Two small belt drives run on the front of a robot's wrist, in paint mist. They need a lid that fitters can take off quickly and that wipes clean. It must be earthed, as the booth's air can explode.

Measure from the tilt axis and the front face of the wall it sits on. The wall is 96 mm wide, round below the axis with a radius of 48, and straight up to a height of 167 mm. Behind it the housing's roof slopes down towards the front, 0.34 mm per mm, and ends at a height of 169 mm. The drives reach 28.5 mm forward within 13 mm of the centreline, up to a height of 154 mm, or 155.6 mm when the upper motor is slid right up to tighten its belt. Round the axis a reducer cap of radius 38 reaches 8 mm forward, with screw heads to 11 mm at radius 34. Four M5 screw heads stand 5 mm out of the wall, at (±40, 82) and (±40, 152). The motors' eight M4 screw heads stand 4 mm out, within 20 mm of the centreline and up to a height of 160.8 mm, or 162.3 mm with the upper motor right up. Two M3 x 16 screws come through the 8 mm wall from behind, at (±39, 60). 150 a year.

The lid should be a thin metal dome without ledges for paint. Investment casting gives that shape in A356 with 2 mm walls, and only the threads are cut afterwards. Bending sheet would not give the domed lower end. Metal also lets the screws earth it, through seats left bare of paint.

The section is a crown, 5 mm high at the edges and 32 mm in the middle. It runs straight above the tilt axis and is turned round it below, so it matches the wall's outline. Inside, 30 mm of height clears the drives by 1.5 mm on the centreline and by 0.8 mm at their sides. The top starts level with the wall, 2 mm below the roof's edge, and slopes down by 0.28 mm per mm. At the roof's own slope of 0.34 it would come down too low in front: it would clear the upper pulley by 1.1 mm, but the motor can slide up 1.5 mm, and the spinning pulley would then rub on the lid. The flatter top leaves 1.4 mm with the motor right up.

Two bosses, 8 mm wide, grow out of the side walls at (±39, 60). Their M3 threads are 9 mm deep for the 8 mm of screw that comes through. Screwed from behind, the outside has no heads to collect paint.

The part in CadQuery (millimetres):

```python
"""Front cover. Y is up from the wrist's pivot, 122 mm above the tilt axis; Z is forward from the front face of the wall, here called plate or cheek."""

import math
import cadquery as cq

TILT_AXIS = (-106, -122)  # from the wrist pivot
PITCH = {3: 0.5, 4: 0.7, 5: 0.8, 6: 1, 8: 1.25, 10: 1.5, 12: 1.75, 14: 1.5, 16: 2, 20: 1.5}  # M14 and M20 are fine
TAP_DRILL = {3: 2.5, 4: 3.3, 5: 4.2, 6: 5, 8: 6.8, 10: 8.5, 12: 10.2, 14: 12.5, 16: 14, 20: 18.5}
WRIST_HALF = 48
WRIST_ROOF = [(-142, 47), (-42, 81), (-20, 85), (4, 82)]
FRONT_COVER = [(48, 5), (48, 21), (32, 32), (0, 32)]  # poles of the crown: half width, height above the plate
COVER_WALL = 2
NOSE_SCREW = (39, -62)


def mirrored(points):
    return [p for x, y in points for p in ([(x, y), (-x, y)] if x else [(x, y)])]


def drill_point(d):
    return d / 2 / math.tan(math.radians(70))


def tapped(size, depth):
    """A blind thread up from z = 0, with the tap drill three pitches deeper."""
    core, floor = TAP_DRILL[size], depth + 3 * PITCH[size]
    return (
        cq.Workplane("XZ")
        .polyline([(0, 0), (size / 2, 0), (size / 2, depth), (core / 2, depth), (core / 2, floor), (0, floor + drill_point(core))])
        .close()
        .revolve(360, (0, 0, 0), (0, 1, 0))
    )


TILT_X, TILT_Y = TILT_AXIS
NOSE_HOLES = mirrored([NOSE_SCREW])
COVER_SLOPE = 0.28  # flatter than the housing's roof, to clear the upper pulley with its motor right up
PLATE_TOP = WRIST_ROOF[0][1] - 2


def crowned(rows, height, wall=0):
    """A crowned cover for a cheek, straight above the tilt axis and domed below it."""
    points = [(half - wall * half / WRIST_HALF, rise - wall * (rise - rows[0][1]) / (rows[-1][1] - rows[0][1])) for half, rise in rows]
    width = points[0][0]
    section = cq.Workplane("XZ", origin=(0, TILT_Y, 0))
    dome = (
        section.lineTo(width, 0)
        .lineTo(*points[0])
        .bezier(points[1:], includeCurrent=True)
        .close()
        .revolve(180, (0, 0, 0), (0, -1, 0))
    )
    outline = (
        cq.Workplane("XZ", origin=(0, TILT_Y, 0))
        .moveTo(-width, 0)
        .lineTo(width, 0)
        .lineTo(*points[0])
        .bezier(points[1:], includeCurrent=True)
        .bezier([(-x, z) for x, z in points[-2::-1]], includeCurrent=True)
        .close()
    )
    # the two halves of the crown become one smooth edge
    face = cq.Face.makeFromWires(outline.val()).clean()
    straight = cq.Workplane("XZ").add(face).extrude(-(height - TILT_Y))
    return straight.union(dome)


COVER_ROOF = cq.Plane(origin=(0, PLATE_TOP, 0), xDir=(1, 0, 0), normal=(0, 1, COVER_SLOPE))


def above_roof(offset=0):
    return cq.Workplane(COVER_ROOF).workplane(offset=offset).rect(200, 200).extrude(50)


def front_cover_room():
    bosses = (  # screw bosses
        cq.Workplane("XY")
        .pushPoints(mirrored([(NOSE_SCREW[0] + 5, NOSE_SCREW[1])]))
        .slot2D(10 + 8, 8)
        .extrude(FRONT_COVER[-1][1])
    )
    return crowned(FRONT_COVER, PLATE_TOP, COVER_WALL).cut(above_roof(-COVER_WALL)).cut(bosses)


def front_cover_casting():
    return crowned(FRONT_COVER, PLATE_TOP + 1).cut(above_roof()).cut(front_cover_room())


cover = front_cover_casting()
for x, y in NOSE_HOLES:
    cover = cover.cut(tapped(3, 9).translate((x, y, 0)))

result = cover
```
